- Joins a robot's upper arm tube to its shoulder joint. Datum: the joint's port face; sizes in mm.
- Port: recess Ø114 × 2.5. Ten M6 × 16 hexagon screws on Ø126, every 30° except 0° and 180°, already stand in it. With their Ø12 washers the heads are 5.6 high. A 3 mm pin at 0° sets the angle.
- The screws are tightened from the side, with an open spanner.
- A split ring, bore Ø144 and 7.3 wide, then covers the heads. A rubber band on it seals against this part at radius 73.5 to 73.9.
- Tube: Ø100, beginning 62 from the port, bored to Ø91.5 for 41. It can't be welded without losing strength. A 5 mm cross pin, 15 from its end at 180°, fixes its angle.
- 330 N m, 392 when a brake slips. Ten wires with plugs pass through.
- A drilled zero mark, Ø3, on the outside at 180°, 14.5 from the port.
- 3,000 a year, in splashes.

The screws are in place before this part arrives, so its 5 mm flange has ten keyholes: 12.6 mm eyes to pass the washers, then 6.6 mm slots. A 12° twist brings it home, and the end of a slot on the 3 mm pin stops it at the right angle.

Behind the flange the neck shrinks to 112 mm over 6.5 mm, which gives the 5.6 mm heads and a spanner room. Bored to 105 mm, the neck sees 12.5 MPa at 392 N m; the 2.5 mm wall of the sleeve for the tube sees 26 MPa. The flange works hardest: the most loaded screw pulls 1.35 kN, 7 mm out from the neck. If only the 16.7 mm of plate beside an eye carried that, it would see 135 MPa, a little over half of the 240 MPa at which 6061-T6 yields. Then comes a full 150 mm round, whose face takes the band's lip.

A sleeve of 91.3 mm reaches 40 mm into the tube and is bonded with 0.1 mm of adhesive a side. The shoulder's 392 N m bends the arm: if shear along the bond carried it all, the bond would see 1.5 MPa at most, and as twist 0.75 MPa. Structural epoxy bears over 10 MPa. The cross pin holds the angle while it cures.

The piece is round but for its holes, so it is turned from thick 6061-T6 tube, and anodised against splashes.

The part in build123d (millimetres):

```python
"""Shoulder collar."""

from dataclasses import dataclass
from math import cos, degrees, radians, sin
from build123d import *

CLEAR = {2.5: 2.9, 3: 3.4, 4: 4.5, 5: 5.5, 6: 6.6, 8: 8.5}
HEXAGON = {3: (5.5, 2, 7, 0.5), 4: (7, 2.8, 9, 0.8), 6: (10, 4, 12, 1.6)}  # ISO 4017 flats and height, ISO 7089 diameter and thickness
FIT = 0.02  # a side, off pilots that slip in
PRESS = 0.005
PIN_PRESS = 0.02
LEAD = 0.5  # lead-in chamfers
SEAM_ANGLES = [a for a in range(30, 360, 30) if a != 180]  # ten screws; the alignment pin stands at 0
TWIST = 12  # from a keyhole's eye to its seat
PILOT_LENGTH = 2
ALIGN_D = 3
RING_SEAT = 3
REBATE = 1
GEAR_SCREWS = 12
TUBE_SPARE = 1
PIN_BOSS = 12.5
HUB_NUT_T = 1
HUB_NUT_LENGTH = 6
STAR_T = 1.5
LINING_T = 0.5
PRESSURE_T = 1
SHIM_T = 0.2
WAVE_LEAF = 0.4
WAVE_RISE = 0.4
CIRCLIP_T = 1.5
CIRCLIP_EDGE = 2.1
PIN_HEAD = 3
DISC_T = 1
OUTPUT_READER_T = 3
MAGNET_GAP = 0.5
MAGNET_T = 6
PLATE_T, BOARD_T, WIRE_PLATE_T, BOARD_LIFT = 3, 1.6, 1.5, 6
BOARD_PIN_ANGLE = 70
DOWN = (Align.CENTER, Align.CENTER, Align.MAX)
CUT = Mode.SUBTRACT


@dataclass(frozen=True)
class Joint:
    """One size of joint module. Its origin is where the port's axis (+x) meets its own; the cap lies toward +z, the output toward -z."""

    name: str
    r: float  # the barrel's radius
    port: float  # to the port's face
    out: float  # to the output flange's face
    top: float  # to the cap's top
    top_slope: float
    rim_slope: float
    shoulder: float  # width of the cap's rounded shoulder
    post_r: float
    post_angles: tuple
    plate: float  # the flange's thickness at the keyholes
    gap: float  # room for the hexagon heads, under the band
    seam_screw: tuple  # thread, length
    seam_r: float
    pilot: float  # radius of the flange's pilot in the port
    wall: float
    web: float  # cross wall behind the gear
    hub: float  # the flange's face to the gear
    gear: tuple  # size, diameter, length, width of the bearing's outer ring, width of the teeth
    gear_screw: tuple  # thread, length, radius, first angle
    output_screw: tuple  # thread, length, radius, count
    spigot: float  # radius of the flange's spigot in the gear
    bearing: tuple  # name, bore, diameter, width
    motor: tuple  # diameter, stack, length over the windings, stator's bore, rotor's bore
    brake: tuple  # the pin's radius and angle
    star_form: tuple  # radius of the brake star's ring, width of its arms at the root, radius between them
    leaves: int  # of the brake's wave spring
    preload: float  # N on the motor bearings, more than the wave generator's thrust
    standoffs: tuple  # board to wire plate, wire plate to cap
    peak: float  # N m, as the controller limits it
    speed: float

    rim = property(lambda j: j.r - 1)  # radius of ports and flanges
    mouth = property(lambda j: j.plate + j.gap - j.out)
    gear_face = property(lambda j: j.hub - j.out)
    seat = property(lambda j: j.gear_face + j.gear[2])
    floor = property(lambda j: j.seat + j.web)
    bearing_top = property(lambda j: j.floor - 2)
    pocket = property(lambda j: j.bearing[2] / 2 - PRESS)
    overhang = property(lambda j: (j.motor[2] - j.motor[1]) / 2)
    stack = property(lambda j: j.floor + 1 + j.overhang)
    stack_top = property(lambda j: j.stack + j.motor[1])
    coil_top = property(lambda j: j.stack_top + j.overhang)
    star = property(lambda j: j.coil_top + PIN_HEAD + 0.5)
    wave_height = property(lambda j: j.leaves * WAVE_LEAF + WAVE_RISE)
    brake_seat = property(lambda j: j.star - LINING_T - PRESSURE_T - j.wave_height - SHIM_T)
    circlip = property(lambda j: j.star + STAR_T + LINING_T + PRESSURE_T)
    disc = property(lambda j: j.circlip + CIRCLIP_T + CIRCLIP_EDGE)
    nut_floor = property(lambda j: j.disc + DISC_T - HUB_NUT_LENGTH - 0.5)
    deck = property(lambda j: j.disc + DISC_T + HUB_NUT_T + 0.9)  # the mounting plate's underside
    board = property(lambda j: j.deck + PLATE_T + BOARD_LIFT)
    board_top = property(lambda j: j.board + BOARD_T)
    magnet = property(lambda j: j.board_top + OUTPUT_READER_T + MAGNET_GAP)
    wire_plate = property(lambda j: j.board_top + j.standoffs[0])
    cap_seat = property(lambda j: j.wire_plate + WIRE_PLATE_T + j.standoffs[1])
    tube_length = property(lambda j: round(j.magnet + MAGNET_T + TUBE_SPARE + j.out + 1, 1))
    deck_r = property(lambda j: j.r - 4.5)
    deck_flat = property(lambda j: j.r - 14)  # the board stops short of the cable window
    bus_at = property(lambda j: (j.deck_flat + 4.5, 0))
    lead_angle = property(lambda j: 360 - j.brake[1])  # where the motor's leads pass plate and board
    posts = property(lambda j: [polar(j.post_r, a) for a in j.post_angles])
    board_pins = property(lambda j: [polar(j.post_r, side * BOARD_PIN_ANGLE) for side in (1, -1)])
    pin_at = property(lambda j: polar(*j.brake))
    pin_face = property(lambda j: [j.brake[1] + side * degrees(PIN_BOSS / 2 / j.brake[0]) for side in (-1, 1)])  # the angles between which its boss is faced
    gear_holes = property(lambda j: circle_of(j.gear_screw[2], GEAR_SCREWS, j.gear_screw[3]))
    output_holes = property(lambda j: circle_of(*j.output_screw[2:]))
    seam_holes = property(lambda j: [polar(j.seam_r, a) for a in SEAM_ANGLES])
    seam_depth = property(lambda j: j.seam_screw[1] - j.plate + 1)  # of the port's threads
    eye = property(lambda j: HEXAGON[j.seam_screw[0]][2] + 0.6)  # of a keyhole


LARGE = Joint("Large", r=75, port=86, out=90, top=90, top_slope=5, rim_slope=15, shoulder=17, post_r=65, post_angles=(30, 90, 150, 210, 270, 330),
              plate=5, gap=6.5, seam_screw=(6, 16), seam_r=63, pilot=57, wall=4.4, web=5.5, hub=14,
              gear=(32, 142, 46, 24, 11), gear_screw=(5, 35, 66, 15), output_screw=(5, 20, 48, 12), spigot=41.5,
              bearing=(6005, 25, 47, 12), motor=(94, 26, 34, 68, 56), brake=(53.5, 120), star_form=(22, 12, 8), leaves=6, preload=220,
              standoffs=(30, 10), peak=330, speed=120)
UPPER_TUBE = (100, 5)
COLLAR_LAP, COLLAR_WALL, COLLAR_BOND, TUBE_STOCK = 40, 2.5, 0.1, 0.75  # bonded into the tube's ends, which are bored out by TUBE_STOCK a side
CROSS_PIN, CROSS_PIN_LENGTH, CROSS_PIN_AT = 5, 8, 15  # clocks each collar in its tube, so that axes 2, 3 and 4 are parallel
MARK_D, MARK_DEPTH, MARK_AT = 3, 0.6, 3  # drilled zero marks, this far from a collar's band


@dataclass(frozen=True)
class Collar:
    """A tube's end piece: the joint that it meets, its tube, how far from the port its full round ends, its length to the tube, the angle of cross pin and zero mark."""

    joint: Joint
    tube: tuple
    land: float
    length: float
    angle: float


SHOULDER_COLLAR = Collar(LARGE, UPPER_TUBE, 26, 62, 180)


def polar(r, angle):
    return (r * cos(radians(angle)), r * sin(radians(angle)))


def circle_of(r, count, first=0):
    return [polar(r, first + 360 * k / count) for k in range(count)]


def outline(*corners, plane=Plane.XY):
    """A polygon; a corner (u, v, chamfer, size) or (u, v, fillet, size) is broken."""
    area = sum(a[0] * b[1] - b[0] * a[1] for a, b in zip(corners, corners[1:] + corners[:1]))
    with BuildSketch(plane) as shape:
        Polygon(*[c[:2] for c in corners[:: 1 if area > 0 else -1]], align=None)
        for u, v, how, size in (c for c in corners if len(c) > 2):
            how(shape.vertices().sort_by_distance((u, v, 0))[0], size)
    return shape.sketch


def half_section(*corners):
    """Half the section of a round piece, in (r, z)."""
    return outline(*corners, plane=Plane.XZ)


def turned(half):
    with BuildPart() as piece:
        revolve(half, Axis.Z)
    return piece.part


def radial(r, angle, z):
    """A frame on a cylinder's skin, whose z points outward."""
    return Rot(0, 0, angle) * Pos(r, 0, z) * Rot(0, 90, 0)


def zero_mark():
    return turned(half_section((0, 0), (MARK_D / 2, 0), (MARK_D / 2, -MARK_DEPTH), (0, -MARK_DEPTH - 0.3 * MARK_D)))


def keyhole_plate(j):
    """Corners of a flange's section, from its pilot round the plate to the neck behind the screw heads."""
    seat = j.r - RING_SEAT
    return [(j.pilot - FIT, -PILOT_LENGTH, chamfer, LEAD), (j.pilot - FIT, 0), (j.rim, 0, chamfer, 0.3), (j.rim, j.plate - REBATE), (seat, j.plate - REBATE), (seat, j.plate), (j.pilot - 1, j.plate)]


def keyholes(j):
    """Ten keyholes for the hexagon screws, and the slot whose end clocks the seam on its pin."""
    with BuildSketch(Plane.XY.offset(-PILOT_LENGTH)) as holes:
        for angle in (0, *SEAM_ANGLES):
            SlotArc(Edge.make_circle(j.seam_r, start_angle=angle, end_angle=angle + TWIST), CLEAR[j.seam_screw[0]] if angle else ALIGN_D + 0.1)
        with Locations(*[polar(j.seam_r, a + TWIST) for a in SEAM_ANGLES]):
            Circle(j.eye / 2)
    return holes.sketch


def tube_seat(tube):
    """The radius of a tube's bored ends."""
    return tube[0] / 2 - tube[1] + TUBE_STOCK


def collar_bores(c):
    """Radii at the flange and in the tube."""
    return c.joint.pilot - 4.5, tube_seat(c.tube) - COLLAR_BOND - COLLAR_WALL


def cross_pin_at(c):
    return radial(c.tube[0] / 2, c.angle, c.length + CROSS_PIN_AT)


def collar_mark_at(c):
    return radial(c.joint.r, c.angle, c.joint.plate + c.joint.gap + MARK_AT)


def collar_section(c):
    """The face behind the screw heads is as wide as a housing's, and takes the band's lip."""
    j, outer, (neck, far) = c.joint, c.tube[0] / 2, collar_bores(c)
    lap, end, behind = tube_seat(c.tube) - COLLAR_BOND, c.length + COLLAR_LAP, j.plate + j.gap
    knee = c.land + 0.5 * (c.length - c.land)
    bore = [(far, knee + 4), (neck, behind + 4)]
    return half_section((neck, -PILOT_LENGTH, chamfer, LEAD), *keyhole_plate(j), (j.pilot - 1, behind), (j.r, behind), (j.r, c.land, fillet, 4), (outer, knee, fillet, 0.7 * (c.length - c.land)),
                   (outer, c.length), (lap, c.length), (lap, end, chamfer, 1), (far, end, chamfer, LEAD), *bore)


c = SHOULDER_COLLAR

with BuildPart() as collar:
    revolve(collar_section(c), Axis.Z)
    extrude(keyholes(c.joint), PILOT_LENGTH + c.joint.plate + 0.1, dir=(0, 0, 1), mode=CUT)
    with Locations(cross_pin_at(c)):
        Cylinder((CROSS_PIN - PIN_PRESS) / 2, 2 * CROSS_PIN_LENGTH, align=DOWN, mode=CUT)
    with Locations(collar_mark_at(c)):
        add(zero_mark(), mode=CUT)

result = collar.part
```
